From a point on the centreline 90.5 mm behind the body's front wall, nose toward -y and mirrored in x, this floor of a folding quadcopter carries a 414 g camera (12 N at 3 g) on M3 mounts at (40.5, -154) and (40.5, -115), round a 63 mm lens hood at (0, -133). Arms 20 mm wide swing 53.5°, the front pair toward the nose from 36.5° ahead of square and the rear pair toward the tail from 29.5° behind it, on 6 mm pins at (60, -76.5) and (56.5, 103), each held without play by a sprung 6 mm nose, tapered 8° a side, on a 2.6 mm neck: open at (49.8, -80.5) and (46.8, 108.2), folded at (50.7, -70.7) and (46.5, 98.4). It takes M3 stops at (58.2, -65.7) and (53.4, 92.5), M3 plug screws at (15, -80), M2.5 spacers at (29.5, -83) and x 45.5, y -47, -21, 50.5, 79, posts at (32, -18), (32, 46) and x 10.5, 29.5, y -56, 84, and a 10 x 7 mm latch at (0, 91.5). An XT60 plug, 15.6 x 8.2 mm, passes up through the floor at (0, -83.5), and a driver to the nose cover's rear screws at (31.5, -109.5); 150 a year.

The camera hangs well ahead of the body and the lens needs a way down, so the plate runs forward as a fork with 12 mm prongs, 67 mm apart. Each mount takes 3 N. At the rear mount's hole that gives 3 x 39 = 117 N mm over 9 mm³, or 13 MPa. Stiffness decides instead: 2.5 mm of 7075-T6 is 4.6 times as stiff as 1.5 mm.

Laser cutting suits a flat outline with many windows, which pass leads and save mass. Holes that locate something, and the tapered seats, are then machined in one set-up, since their spacing sets the arms' angles.

The open seat is 6.2 mm wide at the top and lies 0.1 mm further round the pin, the way the arm opens onto its stop. The nose so bears on one side only and wedges the arm. A 3.1 mm arc slot joins the two seats: the neck passes along it, the nose cannot. The outline is cut back wherever the arms swing.

The part in build123d (millimetres):

```python
"""Lower plate."""

import math
from typing import NamedTuple
from build123d import *

ARM_Z = 132  # height of the arms' centres
TUBE = 20
FLOOR_T = 2.5
WAIST, NOSE_Y, TAIL_Y = 50.5, -90.5, 118.5
PLAN = [(61.5, NOSE_Y), (75, -72), (WAIST, -45), (WAIST, 77), (70.5, 97), (58, TAIL_Y)]  # left half of the body
WALL = 1.2
PLAY = 0.5
STANDOFF_X, EAR_STANDOFF_Y, SIDE_STANDOFF_Y = 45.5, (-47, 79), (-21, 50.5)
M25_CLEAR = 2.9
M3_CLEAR = 3.4
M3_CLOSE = 3.1
CLINCH_HOLE = 4.2
WELL_AT = (29.5, -83)
FRONT_PIVOT, FRONT_HEADING, FRONT_REACH = (60, -76.5), -36.5, 236
REAR_PIVOT, REAR_HEADING, REAR_REACH = (56.5, 103), 29.5, 232
FOLD, OVERRUN = 53.5, 1.5  # an open arm is wedged against its stop; the folded stop lies a little past the lock
PIN_D = 6
SHOULDER = 10
WING_R = 17.5
STOP_R = 11
STOP_ANGLE = 136
LOCK_R = 11
LOCK_ANGLE = 238
LOCK_NOSE, LOCK_TAPER, LOCK_WEDGE = 6, 8, 0.1  # the nose where it enters the plate, its degrees a side, and the wear that it follows up
NECK_SLOT = 3.1
FORK_ROOT, FORK_GAP, FORK_W, FORK_TIP = 41, 33.5, 45.5, -160  # the lower plate's fork: half widths and end
FORK = [(22, -100), (FORK_GAP, -112), (FORK_GAP, FORK_TIP), (FORK_W, FORK_TIP), (FORK_W, -106), (FORK_ROOT, -95), (FORK_ROOT, -76)]
DAMPER_X = 40.5
DAMPER_Y = (-154, -115)
COVER_Y = -136.5
COVER_SCREW = (31.5, 27)
LATCH_Y = 91.5
LATCH_W = 10
LATCH_D = 7
LATCH_ROOM = 1.2  # ahead of the latch and behind it: twice the scatter of its place
PLUG_Y = -80
PLUG_EAR = 15
MAIN_WINDOW = (0, -83.5, 19, 11.5)
BOARD_Y = 14
BOARD_HOLES = 64
OUTLET_X = 20
ESC_Y = (-56, 84)
ESC_EAR = 9.5
LOWER_WINDOWS = [MAIN_WINDOW, (0, -56, 11, 24), (0, -26, 52, 26), (0, BOARD_Y, 76, 46), (0, 54, 52, 26), (0, 77, 11, 12),
                 *[(side * x, *rest) for side in (1, -1) for x, *rest in ((36, -33, 11, 14), (36, 63, 11, 18), (19, 104.5, 22, 10))]]  # the latch rides between the last pair


class Arm(NamedTuple):
    name: str
    side: int  # 1 left, -1 right
    up: int  # 1: a front arm, whose motor stands on top; -1: a rear arm, whose motor hangs below
    rotor: float  # direction of the propeller as it stands

    @property
    def pivot(self):
        x, y = FRONT_PIVOT if self.up > 0 else REAR_PIVOT
        return self.side * x, y

    @property
    def heading(self):
        angle = FRONT_HEADING if self.up > 0 else REAR_HEADING
        return angle if self.side > 0 else 180 - angle

    @property
    def reach(self):
        return FRONT_REACH if self.up > 0 else REAR_REACH

    @property
    def hand(self):
        """1: the arm folds clockwise and its rotor turns clockwise, seen from above."""
        return self.side * self.up

    @property
    def place(self):
        return Pos(*self.pivot, ARM_Z) * Rot(0, 0, self.heading)

    def at(self, x, y, z=0):
        return self.place * Pos(x, y * self.hand, z)

    def way(self, x, y, z=0):
        return Vector(x, y * self.hand, z).rotate(Axis.Z, self.heading)


ARMS = FL, FR, RL, RR = [Arm("front left", 1, 1, 57), Arm("front right", -1, 1, 121), Arm("rear left", 1, -1, 118), Arm("rear right", -1, -1, 66.5)]
ABOVE = (Align.CENTER, Align.CENTER, Align.MIN)


def polar(r, angle):
    return r * math.cos(math.radians(angle)), r * math.sin(math.radians(angle))


def both(half):
    """A left half of an outline or pattern, with its mirror image."""
    return [*half, *[(-x, y) for x, y in reversed(half)]]


def grid(width, length, y=0):
    return both([(width / 2, y - length / 2), (width / 2, y + length / 2)])


def plan(place):
    return round(place.position.X, 3), round(place.position.Y, 3)


EAR_STANDOFFS, SIDE_STANDOFFS = (both([(STANDOFF_X, y) for y in ys]) for ys in (EAR_STANDOFF_Y, SIDE_STANDOFF_Y))
STOP_AT = polar(STOP_R, STOP_ANGLE)
PIVOTS, STOPS = [arm.pivot for arm in ARMS], [plan(arm.at(*STOP_AT)) for arm in ARMS]
LOCK_SEATS = [(LOCK_NOSE + 2 * wedge, plan(arm.at(*polar(LOCK_R, LOCK_ANGLE - turn + math.degrees(wedge / LOCK_R)))))
              for arm in ARMS for turn, wedge in ((0, LOCK_WEDGE), (FOLD, 0))]
LOCK_SLOPE = math.tan(math.radians(LOCK_TAPER))
WELLS = both([WELL_AT])
BOARD_POSTS = grid(BOARD_HOLES, BOARD_HOLES, BOARD_Y)
ESCS = [(arm.side * OUTLET_X, ESC_Y[arm.up < 0]) for arm in ARMS]
ESC_SCREWS = [(x + way * ESC_EAR, y) for x, y in ESCS for way in (-1, 1)]
DAMPERS, PLUG_BOLTS = both([(DAMPER_X, y) for y in DAMPER_Y]), both([(PLUG_EAR, PLUG_Y)])
COVER_SCREWS = grid(2 * COVER_SCREW[0], 2 * COVER_SCREW[1], COVER_Y)


def inset(points, by):
    """An anticlockwise polygon with every side moved inward."""
    moved = []
    for a, b, c in zip([points[-1], *points], points, [*points[1:], points[0]]):
        u, v = (Vector(b) - Vector(a)).normalized(), (Vector(c) - Vector(b)).normalized()
        shift = Vector(-u.Y - v.Y, u.X + v.X) * (by / (1 + u.dot(v)))
        moved.append((b[0] + shift.X, b[1] + shift.Y))
    return moved


def body_plan(by):
    with BuildSketch(mode=Mode.PRIVATE) as outline:
        Polygon(*inset(both(PLAN), by), align=None)
        fillet(outline.vertices(), 5)
    return outline.sketch


def swing(wing):
    """What the four tubes pass as they fold; with wing, also the room of the root blocks' wings."""
    half, far = TUBE / 2 + PLAY, 45
    with BuildSketch(mode=Mode.PRIVATE) as sector:
        Circle(WING_R + PLAY)
        Polygon((0, 0), polar(far, -60), polar(far, 60), align=None, mode=Mode.INTERSECT)
    with BuildSketch(mode=Mode.PRIVATE) as room:
        for arm in ARMS:
            with Locations(Location(arm.pivot, arm.heading)):
                ends = [polar(far, -arm.hand * turn) for turn in (-OVERRUN, FOLD + OVERRUN)]
                Polygon((0, 0), *ends[::-arm.hand], align=None)
                if not wing:
                    Circle(SHOULDER - PLAY, mode=Mode.SUBTRACT)
            for turn in (-OVERRUN, FOLD + OVERRUN):
                with Locations(Location(arm.pivot, arm.heading - arm.hand * turn) * Pos(0 if wing else SHOULDER - PLAY, 0)):
                    Rectangle(far, 2 * half, align=(Align.MIN, Align.CENTER))
            if wing:
                with Locations(Location(arm.pivot, arm.heading - arm.hand * 105)):
                    add(sector.sketch)
    return room.sketch


def lock_track(arm, width, overrun=0):
    """The way of an arm's lock button as the arm folds."""
    arc = Edge.make_three_point_arc(*[plan(arm.at(*polar(LOCK_R, LOCK_ANGLE - turn))) for turn in (-overrun, FOLD / 2, FOLD + overrun)])
    with BuildSketch(mode=Mode.PRIVATE) as track:
        SlotArc(arc, width)
    return track.sketch


def holes(*patterns):
    """Round holes through a sketch: (diameter, places), ..."""
    with BuildSketch(mode=Mode.PRIVATE) as pattern:
        for diameter, places in patterns:
            with Locations(places):
                Circle(diameter / 2)
    return pattern.sketch


def windows(*panes):
    """Rounded windows: (x, y, width, length), ..."""
    with BuildSketch(mode=Mode.PRIVATE) as pattern:
        for x, y, width, length in panes:
            with Locations((x, y)):
                RectangleRounded(width, length, 3)
    return pattern.sketch


seated = True

with BuildPart() as plate:
    with BuildSketch():
        Polygon(*both(FORK), align=None)
        fillet(vertices(), 5.5)
        add(body_plan(WALL + 0.3))
        add(swing(False), mode=Mode.SUBTRACT)
        add(holes((PIN_D, PIVOTS), (LOCK_NOSE - 1, [at for _, at in LOCK_SEATS]), (M3_CLOSE, STOPS + PLUG_BOLTS), (M3_CLEAR, DAMPERS),
                  (CLINCH_HOLE, BOARD_POSTS + ESC_SCREWS), (M25_CLEAR, EAR_STANDOFFS + SIDE_STANDOFFS + WELLS)), mode=Mode.SUBTRACT)
        add([lock_track(arm, NECK_SLOT) for arm in ARMS], mode=Mode.SUBTRACT)  # only the lock button's neck passes from hole to hole
        add(holes((5, [at for at in COVER_SCREWS if at[1] > COVER_Y])), mode=Mode.SUBTRACT)  # ways for the driver to the nose cover's rear screws
        add(windows(*LOWER_WINDOWS), mode=Mode.SUBTRACT)
        with Locations((0, LATCH_Y)):
            RectangleRounded(LATCH_W + 1.5, LATCH_D + 2 * LATCH_ROOM, 0.8, mode=Mode.SUBTRACT)
    extrude(amount=FLOOR_T)
    if seated:
        for diameter, at in LOCK_SEATS:
            with Locations(at):
                Cone(diameter / 2 - FLOOR_T * LOCK_SLOPE, diameter / 2, FLOOR_T, align=ABOVE, mode=Mode.SUBTRACT)

result = plate.part
```
